Under a drone's body hangs a cargo pod on two rails, one each side. Design the rail; the same part should fit both sides.

Above it are two posts with M4 threads, 109 apart, their lower ends level. The pod has two lugs with M5 threads facing outward, 145 apart and centred on the same middle as the posts. The M5 axes lie 8.5 below the posts' ends. The lugs' outer faces are 8 outboard of the M4 axes.

Pod and parcel weigh 5.6 kg. A 3 g landing puts 82 N on each rail, up to 74 N of it at one lug, because the parcel lies off the middle. The pod comes off for service, so its screws must be reached from outside. The rail sits in the open, in rain. 100 a year.

Two faces at a right angle, one under the posts and one outside the lugs, make a standard angle. I saw it from 15 x 15 x 2 mm aluminium 6063-T6, drill it in a jig and anodise it against the rain. No tool is needed.

It is 169 mm long, which leaves 12 mm from the outer holes to each end. The horizontal leg has two 4.5 mm holes, 109 mm apart and 10 mm from the outer face. The vertical leg has two 5.5 mm holes, 145 mm apart and 8.5 mm down. Both pairs are symmetric about the middle, so the rail turns end for end and serves the other side.

The lugs lie 18 mm beyond the posts. With 74 N at the worse lug and 8 N at the other, the nearer post therefore holds (74 x 127 - 8 x 18) / 109 = 85 N, which bends the horizontal leg over 9 mm. Over a 20 mm strip that is 0.76 N m / 13.3 mm³ = 57 MPa, well below yield.

CAD program (build123d, mm):

```python
"""Cargo rail. Aluminium angle along X, its corner on the axis; it turns end for end for the other side.

It is drawn upside down: Z points down from the posts' ends, and Y inboard from the outer face."""

from build123d import *

RAIL = (84, 325, 15, 2, 388, 557)  # outer face from the drone's middle, top above the ground, leg, wall, front and rear end aft of the drone's nose
RAIL_SCREWS, POD_SCREW_Z, RAIL_SCREW_X, RAIL_HOLES = (418, 527), 316.5, 74, (4.5, 5.5)
POD_FRAMES = (275, 400, 545)  # the pod's frames, aft of the drone's nose; the last two have the lugs
POD_HANGERS = POD_FRAMES[1:]

_, top, leg, wall, first, last = RAIL
with BuildPart() as rail:
    with BuildSketch(Plane.YZ):
        Polygon((0, 0), (leg, 0), (leg, wall), (wall, wall), (wall, leg), (0, leg), align=None)
    extrude(amount=(last - first) / 2, both=True)
    with Locations([(k * (RAIL_SCREWS[1] - RAIL_SCREWS[0]) / 2, RAIL[0] - RAIL_SCREW_X, wall) for k in (1, -1)]):
        Hole(RAIL_HOLES[0] / 2)
    with Locations([Pos(k * (POD_HANGERS[1] - POD_HANGERS[0]) / 2, wall, top - POD_SCREW_Z) * Rot(-90, 0, 0) for k in (1, -1)]):
        Hole(RAIL_HOLES[1] / 2)

result = rail.part
```
